Close the upper end of an electric strut's case and guide its rod there. The rod is 45 mm in diameter, runs on the case's axis and slides 337 mm.

The case is a square steel tube, 70 mm outside with 3 mm walls. Its corners are rounded to 6 mm outside and 3 mm inside, and its inner weld bead is scarfed off. Its end face is the datum. Inside the case the rod's foot, which is wider than the rod, comes up to 48 mm below the end. Two opposite walls each have four 8.4 mm holes for M8 × 12 button screws: 15 mm either side of the middle, at 10 and 35 mm below the end. The rod runs in a pressed-in bronze bush, 50 mm outside and 40 long, with a pressed-in wiper above it, 55 mm outside and 7 high.

Friction in the rod's eye and its bow bend this joint with about 170 N m, and the strut must stay straight. Rain and dust come from above. Tube sizes vary a little between batches. 300 a year.

The bending settles the shape. A square spigot goes 45 mm into the tube, so that two rows of screws can clamp the walls to it. Their friction takes the 170 N m: at a lever of 64 mm that is 0.66 kN on each of the eight, and a screw tightened to 12 kN holds 1.8 at a friction of 0.15. With loose screws the spigot would rock 0.25° in its play before it bore on the walls. It is 63.8 mm across in a 64 mm bore, and is milled to suit each batch of tube. Its 4 mm corners clear the tube's inner radius.

I mill it from square aluminium bar, since it carries guide loads and not the strut's thrust. A 70 mm flange, 12 mm thick, sits on the tube's end. The 50 mm bore runs right through, so the bush presses in from below. A 55 mm recess, 7 deep, holds the wiper flush with the top.

Eight M8 threads meet the tube's holes. They break into the bore, but a 12 mm screw through the 3 mm wall ends about 0.7 mm short of the bush.

The model, in CadQuery:

```python
"""Gland. z runs up the strut from its lower pin; the case's end face, the datum, lies at z = 928."""

import cadquery as cq

LIFT_SQUARE = 70
LIFT_WALL = 3
SPIGOT = LIFT_SQUARE - 2 * LIFT_WALL - 0.2  # milled to suit each batch of tube
GLAND_Z = 928
GLAND_L = 12
GLAND_SPIGOT_L = 45
JOINT_EDGE = 10
JOINT_SCREWS = (-15, 15)  # from the middle of the wall

GLAND_FOOT_Z = GLAND_Z - GLAND_SPIGOT_L
GLAND_ROWS = (GLAND_FOOT_Z + JOINT_EDGE, GLAND_Z - JOINT_EDGE)


def make_gland():
    low, high = GLAND_FOOT_Z, GLAND_Z + GLAND_L
    flange = (
        cq.Workplane("XY", origin=(0, 0, GLAND_Z))
        .rect(LIFT_SQUARE, LIFT_SQUARE)
        .extrude(GLAND_L)
        .edges("|Z")
        .fillet(6)
    )
    spigot = (
        cq.Workplane("XY", origin=(0, 0, low))
        .rect(SPIGOT, SPIGOT)
        .extrude(GLAND_SPIGOT_L)
        .edges("|Z")
        .fillet(4)
    )
    guide_bush = cq.Workplane("XY", origin=(0, 0, low)).circle(50 / 2).extrude(high - low)
    wiper = cq.Workplane("XY", origin=(0, 0, high)).circle(55 / 2).extrude(-7)
    screws = (
        cq.Workplane("XZ")
        .pushPoints([(x, z) for x in JOINT_SCREWS for z in GLAND_ROWS])
        .circle(8 / 2)
        .extrude(LIFT_SQUARE / 2, both=True)
    )
    return flange.union(spigot).cut(guide_bush).cut(wiper).cut(screws)


result = make_gland()
```
